At its upper end, the hood's gas strut needs a stud that stays on the hood for life. There is one on each side, so 200 a year for 100 crawlers.

It stands on a post of 8 mm mild steel with a 12.2 mm hole. The back of the post lies flat against the hood's side wall, so nothing may stick out there. Measured from the post's free face, the middle of the strut's eye must be 36 mm out. The eye is 10 mm thick with a 12 mm bore, and must come off for replacement. The load is up to 1.5 kN across the stud, and the eye swings on it each time the hood is opened. The hood gets a coat of powder once it is complete.

Since the stud never has to come off, it is welded in, and that rules out free-cutting steel with its sulphur and lead. Mild steel S235 is strong enough: 1,500 N at 36 mm is 54 N m, which bends the 20 mm body at about 70 MPa. A 4 mm fillet weld runs round the 20 mm shoulder, on the post's free face. Its throat of 2.8 mm takes the 54 N m at about 60 MPa. The weld behind the spigot, 1 mm deep, couldn't hold the stud alone. The shoulder, with its edge 9.5 mm from the axis, would turn the 54 N m into a pull of 5.7 kN on the 12 mm spigot. That puts about 150 MPa of shear on the weld behind, and S235 yields in shear at about 136 MPa.

A 12 mm spigot centres the stud in the post. It is 7 mm long in an 8 mm plate, so 1 mm remains at the back for a weld that doesn't stand out against the hood's wall. The 20 mm shoulder sits on the post's face and sets the stud square.

That 20 mm body runs out to 30.8 mm. The eye then turns on an 11.9 mm journal with 0.2 mm of play behind it, and an E-clip in a 10 mm groove holds it on. The tip is chamfered. Everything is turned from bar, and the journal is masked when the hood is coated.

CAD program (build123d, mm):

```python
"""Head stud."""

from math import hypot
from build123d import *

HOOD_T = 2
HOOD_Y = 475
HINGE_D = 12
STRUT_Y = 429
STRUT_EYE = 10
POST_T = 8


def outline(points, plane=Plane.XY):
    """A polygon; a third number rounds that corner."""
    with BuildSketch(plane) as s:
        Polygon(*[p[:2] for p in points], align=None)
        for p in points:
            if len(p) > 2:
                fillet(s.vertices().sort_by_distance((p[0], p[1], 0))[0], p[2])
    return s.sketch


def chamfered(points):
    """Corners (r, z) of a turned section; a third number breaks that corner."""
    out = []
    for k, p in enumerate(points):
        if len(p) < 3:
            out.append(p)
            continue
        for q in (points[k - 1], points[(k + 1) % len(points)]):
            share = p[2] / hypot(q[0] - p[0], q[1] - p[1])
            out.append((p[0] + (q[0] - p[0]) * share, p[1] + (q[1] - p[1]) * share))
    return out


def section(points):
    return outline(chamfered(points), Plane.XZ)


def groove(r, to, z, half):
    return [(r, z - half), (to, z - half), (to, z + half), (r, z + half)]


CLIP_D = 10
CLIP_GROOVE = 1.3
HEAD_STUD = HOOD_Y - HOOD_T - POST_T - STRUT_Y - STRUT_EYE / 2
journal = lambda reach: [(10, 0, 0.5), (10, reach - 0.2), (5.95, reach - 0.2), *groove(5.95, CLIP_D / 2, reach + STRUT_EYE + 0.2 + CLIP_GROOVE / 2, CLIP_GROOVE / 2), (5.95, reach + STRUT_EYE + 4.5, 0.8), (0, reach + STRUT_EYE + 4.5)]
# Welded to the post behind the spigot, and with a 4 mm fillet round the shoulder
HEAD_SECTION = journal(HEAD_STUD) + [(0, 1 - POST_T), (HINGE_D / 2, 1 - POST_T, 0.5), (HINGE_D / 2, 0)]

with BuildPart() as p:
    revolve(section(HEAD_SECTION), Axis.Z)

result = p.part
```
